During assembly of a robot reducer, three cranks and two discs are lifted as one module. The washer you are to design keeps the discs and their roller sets from sliding off. There are six per unit, 18,000 a year.

It sits on the crank, against the end face of an eccentric, and a bearing cone then clamps it there for good. The space between face and cone is 1 mm. The crank's journal is 17.0 mm, and its relief radius meets the end face at 17.8 mm diameter. The disc's bore is 38 mm with a 0.5 mm chamfer, and its centre lies 1.5 mm off the journal's axis.

Once installed, the washer turns with the crank inside a fixed bore of 39.98 mm. Grease surrounds it. It must stay flat under the cone.

A flat ring does the whole job, so it is blanked from hardened spring steel strip, 1 mm thick to suit the space, and tumbled to take off the burr. No heat treatment follows that could warp it.

The bore is 17.8 mm, exactly where the crank's relief radius ends. A smaller bore would ride up on that radius, and the cone would clamp the washer crooked.

The outside is 39 mm. The disc sits 1.5 mm off centre, so on one side the edge of its chamfer comes within 18 mm of the crank's axis, while the washer reaches 19.5 mm. That overlap of 1.5 mm carries the disc when the module is lifted. Centred, the washer turns 0.49 mm clear of the surrounding bore. The relief radius runs out smoothly into the end face, so it centres the washer only roughly; but even against the journal, 0.4 mm off centre, the washer would stay 0.09 mm clear. Off centre it would ride up on the radius, as a smaller bore would, so it must be set central before the cone is pressed home.

The model, in build123d:

```python
"""Thrust washer."""

from build123d import *

JOURNAL_RELIEF = (16.6, 1.2)  # diameter and width of the round grinding reliefs
WASHER_D = (sum(JOURNAL_RELIEF), 39)  # lies flat beyond the relief's radius, and overlaps the disc to keep rollers and discs on the cranks
WASHER_T = 1
diameters = WASHER_D
thickness = WASHER_T

with BuildPart() as ring:
    with BuildSketch():
        Circle(diameters[1] / 2)
        Circle(diameters[0] / 2, mode=Mode.SUBTRACT)
    extrude(amount=thickness)

result = ring.part
```
